Pallets are pushed along the side of a steel floor frame by hand truck, and scrape against it. We need a replaceable rubbing face for that side, 2,000 a year.

It goes on the outer face of a painted box rail, 80 mm high with a 5 mm wall, which can be drilled and tapped. Measure from the stop bar that ends the pallet's travel: a bevelled guide, 10 mm thick, begins at 1,335 mm. Your part lies between the two.

A sensor paddle near the stop stands 10 mm out from the rail's face. A pallet that touches your part must have pressed it in by 6 mm. The pallet's wooden blocks rub between about 20 and 100 mm above the floor, and the rail stands on the floor. Nothing may catch on the wood. Dry hall, 10 to 30 °C.

The paddle settles the thickness: 10 − 6 = 4 mm. Flat bar of 50 × 4 mm is a stock size, so the strip is sawn to 1,310 mm and only needs holes. That leaves 25 mm before the guide.

I choose 6061 and anodise it. Painted steel would soon be scraped bare. Polyethylene slides well, but over the 1,120 mm between the end screws it would grow by more than 3 mm in 20 °C. Aluminium grows only about 0.25 mm more than the steel rail.

Five M5 countersunk screws hold it, 280 mm apart, the first 140 mm from the stop. Their countersinks are 3.1 mm deep, so the heads lie flush within the 4 mm and no wood catches on them. On the middle of the rail, the strip covers heights from 15 to 65 mm, where the blocks pass.

The part in CadQuery (millimetres):

```python
"""Rub strip. It lies on the rail's face at z = 0; y runs from the middle of the rail, and the stop bar is at y = -700."""

import cadquery as cq

CLEARANCE = {3: 3.4, 4: 4.5, 5: 5.5, 6: 6.6, 8: 10, 12: 13.5}
SUNK_HEAD = 2.24  # ISO 10642, times the thread
RAIL_LENGTH = 1400
RUB_STRIP, RUB_SCREWS = (50, 1310, 4), (-560, -280, 0, 280, 560)

result = (
    cq.Workplane("XY", origin=(0, (RUB_STRIP[1] - RAIL_LENGTH) / 2, 0))
    .box(*RUB_STRIP, centered=(True, True, False))
    .faces(">Z")
    .workplane(origin=(0, 0, RUB_STRIP[2]))
    .pushPoints([(0, y) for y in RUB_SCREWS])
    .cskHole(CLEARANCE[5], SUNK_HEAD * 5, 90)
)
```
